Shoes in a tilting rack lean against this board, which is also the rack's counterweight.

- It fits between two end brackets whose webs are 483 mm apart, and slides down into grooves 12.6 mm wide that are open at the top.
- In the grooves it leans back 15°. Its lower edge rests 74 mm behind the rack's axis.
- One 3 x 25 mm screw enters each end through a 3 mm web, in mid-thickness, 155 mm above the lower edge.
- Without this board, the rack falls open with about 0.15 Nm. With it, at least 0.5 Nm must hold the rack shut.
- Above 270 mm it would come too near the cabinet's back.
- Two pairs of shoes, 40 N in all, rest against it, sometimes damp.
- 40,000 are needed a year, two for each cabinet.

Here weight is useful, so a plain board beats a thin or hollow panel. I take 12 mm MDF, which slides in the 12.6 mm grooves, and make it 230 mm high. That weighs 1.0 kg, with its centre 104 mm behind the axis, and gives 1.0 Nm. Less the 0.15 Nm, nearly 0.9 Nm holds the rack shut. At 150 mm high it would bring only 0.6 Nm and leave 0.45 Nm, too little.

The height also supports the shoes well up towards their heels and stays 40 mm below the limit.

The board is sawn to 483 x 230 mm. Its four long edges are rounded to 1.5 mm, so that shoes don't catch and the lacquer covers them well. Lacquer also keeps damp out of the MDF. Each end has one 2 mm pilot, 23 mm deep, for the 22 mm of screw that passes the web. One screw is enough, because the groove already holds the board on both faces.

CAD program (FreeCAD, mm):

```python
"""Divider. The origin is the board's centre: x runs up the board, so the lower edge is at x = -115; z runs along its length."""

import FreeCAD as App
import Part
from FreeCAD import Vector

opening = 494                            # between the cabinet's sides
edge_r = 1.5                             # round the four long edges
side_gap = 2.5
small_pilot = 2
web = 3
rack_t = 12
divider_h = 230
divider_screws = (40,)
rack_pilot = 23
hands = (-1, 1)                          # left, right
flap_w = opening - 2 * side_gap
rack_l = flap_w - 2 * web

width = divider_h
screws = divider_screws

shelf = Part.makeBox(width, rack_t, rack_l, Vector(-width / 2, -rack_t / 2, -rack_l / 2))
long_edges = [e for e in shelf.Edges if abs(e.Curve.Direction.z) > 0.99]
shelf = shelf.makeFillet(edge_r, long_edges)

for s in hands:
    for x in screws:
        pilot = Part.makeCylinder(
            small_pilot / 2, rack_pilot, Vector(x, 0, s * rack_l / 2), Vector(0, 0, -s)
        )
        shelf = shelf.cut(pilot)

result = shelf
Part.show(result)
```
